A light jib on top of a post holds up a robot's welding hose and has to swing freely as the robot works. I need the pivot between them, 300 a year.

In the post's top sits an acetal bush: 28 mm bore, 106 mm deep, with a flat collar 48 mm across on top. The jib is a 30 mm square steel tube with a 3 mm wall, and the pivot is to be fixed under it. The load hangs 881 mm out. Together with the jib's own weight it makes 43 N m of bending and about 61 N downward.

The swing is slow and seldom a full turn. Nobody will grease it, and there is grinding dust about. Fitters want to lift the jib off by hand.

It is turned from S235 bar, which welds readily to the jib. The acetal bush runs dry, so the pin needs neither grease nor hardening.

The journal is 27.8 mm across and fills the bush's 106 mm depth. At its root, 43 N m over 2,100 mm³ gives 20 MPa. In its play the pin leans and bears only near the bush's two ends, about 100 mm apart, with 43,000 / 100 = 430 N at each. A patch of roughly 10 × 15 mm takes that at 430 / 150 = 2.9 MPa on average, and some three times as much at the very edge, about 9 MPa. Acetal yields at about 65 MPa, so the long journal keeps the plastic well within its strength. The 0.2 mm of play lets the jib's end sag by about 1.7 mm, which a hanging hose does not notice.

Above it a collar of 44 mm, 14 mm thick, rests on the bush and carries the weight. It is 14 mm wider than the jib, which leaves room for a weld along both sides. Nothing locks the pin endwise, so the jib lifts straight out. Both ends are chamfered by 1 mm.

The part in CadQuery (millimetres):

```python
"""Jib pin."""

import cadquery as cq

JIB_SOCKET = 100
JIB_PIN_D = 28
JIB_BUSH_T = 6

result = (
    cq.Workplane("XY", origin=(0, 0, -JIB_SOCKET))
    .circle((JIB_PIN_D - 0.2) / 2)
    .extrude(JIB_SOCKET + JIB_BUSH_T)
    .faces(">Z")
    .workplane()
    .circle(44 / 2)
    .extrude(14)
    .faces("<Z or >Z")
    .edges()
    .chamfer(1)
)
```
